- This rod moves the air in a 100 µL pipette. A stroke of 12.5 mm must displace 101.8 µL; the whole instrument may err by 0.8 µL.
- Datum: the spring face of the acetal head on its upper end, at rest. The head has a blind hexagonal hole, 3.02 mm across flats, ending 0.5 mm below that face. Seal drag pulls at the joint with an estimated 1.5 N.
- Before assembly the rod carries, threaded on from its free end, a spring 73 mm long when free, a 1.5 mm retainer flange and a seal 3.8 mm deep: 78.3 mm below the face.
- The seal's thin polyethylene lip is reamed to the rod's own diameter and runs on it dry.
- The housing's bore, Ø3.52 at its narrowest, ends in a step 97 mm below the face. The head descends up to 16 mm.
- Sample vapour and alcohol, 4 to 40 °C.
- Yearly need: 50,000.

101.8 µL over 12.5 mm asks for 8.14 mm², which is Ø3.22. An error of 0.005 mm on the diameter changes a full stroke by 0.3 µL, over a third of the allowance, so the rod is ground after turning. It is then polished, because the plastic lip runs on it dry. 316 stainless resists the vapour and alcohol.

The length is 80 mm, which puts the free end 80.5 mm below the head's spring face. It stands 2.2 mm beyond the seal while the spring is free, so the whole group can be loaded as one. At the deepest push it still stops 0.5 mm short of the housing's step.

The free end tapers to Ø2.22 over 1.4 mm, so it opens the seal's lip without cutting it. Near the upper end is a groove, 1 mm wide and 0.25 mm deep. The head's hexagonal hole is 0.2 mm narrower than the rod, and its flats close into this groove.

CAD program (CadQuery, mm):

```python
"""Piston. Z points up from its free end, at 0; the spring face of the head is at 80.5."""

import cadquery as cq

PIN_GROOVE = (3, 1, 0.25)  # from the pin's end, width, depth
PISTON_D = 3.22
PISTON_L = 80
PISTON_POINT = (1.4, 0.5)  # lead-in for the seal: length, depth
END_CHAMFER = 0.3


def pin_groove(d, end):
    """What is turned off a pin that ends at that height, for a crush hole to close into."""
    back, width, depth = PIN_GROOVE
    return (
        cq.Workplane("XY", origin=(0, 0, end - back))
        .circle(d)
        .circle(d / 2 - depth)
        .extrude(width)
    )


point_length, point_depth = PISTON_POINT
piston = (
    cq.Workplane("XZ")
    .polyline([
        (0, 0),
        (PISTON_D / 2 - point_depth, 0),
        (PISTON_D / 2, point_length),
        (PISTON_D / 2, PISTON_L - END_CHAMFER),
        (PISTON_D / 2 - END_CHAMFER, PISTON_L),
        (0, PISTON_L),
    ])
    .close()
    .revolve(360, (0, 0, 0), (0, 1, 0))
    .cut(pin_groove(PISTON_D, PISTON_L))
)

result = piston
```
